The last gear of a small camera's tilt drive turns the camera with its shaft and must not slip or rattle on it. It meshes with an acetal idler of 17 teeth, module 0.4 and 20° pressure angle, 1.4 mm wide, whose axis is 7.8 mm away. Measured outward from the camera housing's flank, the shaft is 3.6 mm across with two flats 2.6 apart, from 0.05 to 2.65 mm; the idler starts at 0.95, a fixed bearing face stands at 2.8, and a surrounding wall leaves a radius of 5.5. A stalled servo puts 26 mN m on the wheel, and 200,000 are made each year.

The centre distance settles the teeth: 2 × 7.8 / 0.4 = 39, less the idler's 17, leaves 22. The tips then reach a radius of 4.8 mm, inside the wall.

I mould it in nylon, which runs quietly against acetal. The teeth are 1.7 mm wide, wider than the idler, and use the shaft up to the end of its flats. At a stall they carry 26 / 4.4 = 5.9 N, which over the idler's 1.4 mm bends them with about 5.9 / (1.4 × 0.4 × 0.33) = 32 MPa. That is near the yield of warm, damp nylon, so a stall must be brief. Each tooth is thinned by 0.04 mm for play.

A hub 5.4 mm across reaches back to 0.1 mm from the housing, so the bore grips 2.3 mm of shaft beyond its lead-in instead of 1.5. It is 0.03 mm tight on the round and on the flats, with a lead-in 0.2 mm deep, and needs no screw or glue.

The part in build123d (millimetres):

```python
"""Tilt wheel. z = 0 is the inner face of the teeth, 0.95 from the camera housing's flank; z points outward."""

import math
from build123d import *

DRAFT = 1.0
SIDES = (-1, 1)
CAM_W = 8.3
TRUNNION_D = 3.6
TRUNNION_FLATS = 2.6
MODULE = 0.4
WHEEL_TEETH = 22
GEAR_W = 1.7
GEAR_IN = 9.25
THINNING, PRESS = 0.04, 0.03  # off each tooth; off the bore, on the round and across the flats
STANDING = (Align.CENTER, Align.CENTER, Align.MIN)


def tan(degrees):
    return math.tan(math.radians(degrees))


def polar(r, degrees):
    return r * math.cos(math.radians(degrees)), r * math.sin(math.radians(degrees))


def outline(points, plane, r=0):
    with BuildSketch(plane) as sketch:
        Polygon(*points, align=None)
        if r:
            fillet(sketch.vertices(), r)
    return sketch.sketch.face()


def prism(points, start, end, plane=Plane.XY, draft=DRAFT, r=0):
    """An outline drawn from start to end along the plane's normal; it narrows by the draft, or widens if that is negative."""
    foot = Plane(plane.offset(start).origin, z_dir=plane.z_dir * math.copysign(1, end - start))
    with BuildPart() as p:
        extrude(outline(points, plane.offset(start), r), abs(end - start), dir=foot.z_dir)
    solid = p.part.solid()
    return solid.draft([f for f in solid.faces() if abs(f.normal_at().dot(foot.z_dir)) < 0.5], foot, draft) if draft else solid


def block(u, v, start, end, plane=Plane.XY, draft=DRAFT, r=0):
    (u0, u1), (v0, v1) = sorted(u), sorted(v)
    return prism([(u0, v0), (u1, v0), (u1, v1), (u0, v1)], start, end, plane, draft, r)


def peg(at, d, start, end, plane=Plane.XY, draft=DRAFT):
    """A round boss or core pin, d across at its start."""
    foot = Plane(plane.from_local_coords((*at, start)), z_dir=plane.z_dir * math.copysign(1, end - start))
    length = abs(end - start)
    with BuildPart(foot) as p:
        if draft:
            Cone(d / 2, d / 2 - length * tan(draft), length, align=STANDING)
        else:
            Cylinder(d / 2, length, align=STANDING)
    return p.part


def span(half):
    return -half, half


def gear(teeth, width):
    """Involute teeth of 20 degrees."""
    pitch = MODULE * teeth / 2
    base, tip, root = pitch * math.cos(math.radians(20)), pitch + MODULE, pitch - 1.25 * MODULE
    involute = lambda r: math.tan(math.acos(base / r)) - math.acos(base / r)
    half = lambda r: math.degrees((math.pi * MODULE / 2 - THINNING) / (2 * pitch) + involute(pitch) - involute(r))
    radii, step = (base, pitch + 0.15 * MODULE, tip), 360 / teeth
    with BuildPart() as p:
        with BuildSketch():
            with BuildLine():
                for a in (k * step for k in range(teeth)):
                    up, down = (ThreePointArc(*(polar(r, a + s * half(r)) for r in radii)) for s in SIDES)
                    Line(up @ 1, down @ 1)
                    Polyline(down @ 0, polar(root, a + half(base)), polar(root, a + step - half(base)), polar(base, a + step - half(base)))
            make_face()
        extrude(amount=width)
    return p.part


def two_flats(d, across, start, end):
    return peg((0, 0), d, start, end, draft=0) & block(span(d), span(across / 2), start, end, draft=0)


def pressed_bore(d, across, start):
    """Tight on a shaft with two flats, with a lead-in at start."""
    with BuildPart() as p:
        add(two_flats(d - PRESS, across - PRESS, start, GEAR_W))
        add(peg((0, 0), d + 0.4, start, start + 0.4, draft=45) & block(span(d), span(across / 2 + 0.2), start, start + 0.4, draft=45))
    return p.part


with BuildPart() as p:
    add(gear(WHEEL_TEETH, GEAR_W))
    add(peg((0, 0), TRUNNION_D + 1.8, 0, CAM_W + 0.1 - GEAR_IN, draft=0))
    add(pressed_bore(TRUNNION_D, TRUNNION_FLATS, CAM_W + 0.1 - GEAR_IN), mode=Mode.SUBTRACT)

result = p.part
```
